A robot's turning head has a cable tray behind its motor, and the tray needs a lid. Datum: the turn axis, x forward, y left, in mm.

- The flat rim has M5 threads at (−212, 30), (−212, −40), (−152, −136), (−88, 112) and (−150, 106).
- The rim's outer edge rounds (−191, 30), (−193, 0), (−191, −40) and (−140, 88) at radius 30.
- A wall, left as cast, rises above the rim at y = −146. The motor's rear face is at x = −65.
- Motor leads come up out of the tray round (−59, 94).
- A welding terminal stands at (−117, 72). Its neck is 21 square and 3.5 long, and an M20 nut clamps it from below.
- A cable guide takes M4 screws at (−145, −40) and (−89, −40), which reach 4 mm down.
- The lid takes the welding cable's pull, and spatter.
- 800 a year.

The terminal's neck settles the thickness. It is 3.5 mm long, so in a 4 mm sheet the nut clamps the sheet and not the neck. The same 4 mm gives the cable guide's M4 threads nearly six turns, so no nuts have to be held inside the tray.

A square hole of 21.3 mm keeps the terminal from turning while its lug is tightened. The outline follows the rim at the rear and stops at y = −143, 3 mm short of the wall. Its front edge is at x = −78. That leaves 13 mm to the motor, and the leads rise freely in front of it.

A gap of 1 mm at the wall would be too little. The wall is left as cast and can stand more than 1 mm out of place, and the screw holes give the lid only 0.25 mm of play each way.

Laser-cut S235 suits a flat piece that spatter falls on. Five 5.5 mm holes take the M5 screws. The M4 threads are tapped in a jig, then the lid is tumbled and painted.

The model, in FreeCAD:

```python
"""Tray lid."""

import math
import FreeCAD as App
import Part
from FreeCAD import Vector

CLEAR = {3: 3.4, 4: 4.5, 5: 5.5, 6: 6.6, 8: 9, 10: 11, 12: 13.5, 16: 18}


def polar(r, angle, centre=(0, 0)):
    return centre[0] + r * math.cos(math.radians(angle)), centre[1] + r * math.sin(math.radians(angle))


def square(size, r):
    c = size / 2 - r
    return [(-c, -c, r), (c, -c, r), (c, c, r), (-c, c, r)]


def inset(outline, by):
    return [(u, v, r - by) for u, v, r in outline]


def shifted(spots, by):
    return [(s[0] + by[0], s[1] + by[1], *s[2:]) for s in spots]


def band(outline):
    """Start, middle and end of the arc on which the band lies on each circle."""
    normals = []
    for (u0, v0, r0), (u1, v1, r1) in zip(outline, outline[1:] + outline[:1]):
        normals.append(math.degrees(math.atan2(v1 - v0, u1 - u0) - math.acos((r0 - r1) / math.hypot(u1 - u0, v1 - v0))))
    arcs = []
    for k, (u, v, r) in enumerate(outline):
        sweep = (normals[k] - normals[k - 1]) % 360
        arcs.append([polar(r, normals[k - 1] + f * sweep, (u, v)) for f in (0, 0.5, 1)])
    return arcs


TERMINAL_NECK = square(21, 3)  # keeps a welding terminal from turning
LID_T = 4
TRAY = [(-191, 30, 30), (-193, 0, 30), (-191, -40, 30), (-142, -122, 30), (28, -138, 14), (28, 60, 14), (-30, 95, 30), (-140, 88, 30)]
LID = [*TRAY[:3], (-147, -113, 30), (-84, -137, 6), (-84, 116, 6), TRAY[-1]]  # stops 3 short of the wall, which is left as cast
LID_SCREWS = [(-212, 30), (-212, -40), (-152, -136), (-88, 112), (-150, 106)]
GUIDE_AT, LID_TERMINAL = (-117, -40), (-117, 72)


def rim(level, outline):
    arcs = [[Vector(u, v, level) for u, v in arc] for arc in band(outline)]
    edges = []
    for a, b in zip(arcs, arcs[1:] + arcs[:1]):
        edges.append(Part.Arc(*a).toShape())
        edges.append(Part.LineSegment(a[2], b[0]).toShape())
    return Part.Wire(edges)


def slab(outline, start, end):
    """The outline extruded along z from start to end."""
    return Part.Face(rim(start, outline)).extrude(Vector(0, 0, end - start))


def holes(d, spots):
    return [Part.makeCylinder(d / 2, LID_T + 2, Vector(u, v, -1)) for u, v in spots]


GUIDE_SCREWS = [(-28, 0), (28, 0)]

piece = slab(LID, 0, LID_T)
window = slab(shifted(inset(TERMINAL_NECK, -0.15), LID_TERMINAL), -1, LID_T + 1)
cuts = [
    *holes(CLEAR[5], LID_SCREWS),
    window,
    *holes(4, shifted(GUIDE_SCREWS, GUIDE_AT)),  # cable guide
]

result = piece.cut(cuts)
Part.show(result)
```
